At both ends of its travel, the gantry of a plasma cutting table runs a urethane buffer on each side against a fixed stop on the rail bar. Please design the body of that stop.

Measure from the bar's milled face. An M16 thread, 28 mm deep, enters it squarely. A socket screw with a head 24 mm across and 16 mm high goes in there, and may take part of the blow. The buffer is 30 mm across and moves along the bar, its axis 22 mm out from the face and level with the thread. At the end of normal travel its tip is 19 mm short of the thread's axis; a limit sensor needs 1.5 mm more before contact.

A 320 kg gantry arriving at 847 mm/s with its servos pushing puts about 8 kN on one stop. A stop damaged by that may be replaced. Dust and dross all day. We need 160 a year.

The buffer covers the space from 7 to 37 mm off the bar. A screw head seated on the bar reaches only 16 mm, so it would meet 9 mm of the buffer. A sleeve 22 mm long carries the head out to 38 mm: the sleeve takes the buffer's inner half and the head its outer half.

The sleeve also stiffens the screw. Alone, its 13.5 mm core would see 8,000 x 22 / 242 = 727 MPa. Clamped under the head, the ring's section gives 8,000 x 22 / 1,166 = 151 MPa. That holds only while the joint stays shut, which takes 151 x 250 = 38 kN of clamping on the ring's 250 mm2. S235 yields at 235 x 250 = 59 kN, and an M16 screw of class 8.8 at its usual full torque pulls about 75 kN, which would crush the sleeve. So tighten the screw to 150 N·m only, for about 150 / (0.2 x 0.016) = 47 kN, or 188 MPa. Clamping pressure adds to the bending at one edge: 188 + 151 = 339 MPa, so that edge yields in a full-speed crash; then the sleeve is changed.

An outside diameter of 25 mm leaves 19 - 12.5 = 6.5 mm before contact, enough for the sensor. The 17.5 mm bore clears the screw.

It is a plain ring, so it is turned from S235 bar, drilled and blacked.

The model, in FreeCAD:

```python
"""Stop sleeve. Its screw draws it tight on the rail bar; the gantry's buffer strikes both."""

import FreeCAD as App
import Part
from FreeCAD import Vector

CLEAR = {3: 3.4, 4: 4.5, 5: 5.5, 6: 6.6, 8: 9, 10: 11, 12: 13.5, 16: 17.5, 24: 26}
STOP_D = 25
STOP_L = 22
STOP_SCREW = 16


def rod(d, z0, z1):
    """A cylinder on the z axis."""
    return Part.makeCylinder(d / 2, z1 - z0, Vector(0, 0, z0))


outside = STOP_D
bore = CLEAR[STOP_SCREW]
height = STOP_L

result = rod(outside, 0, height).cut(rod(bore, 0, height))
Part.show(result)
```
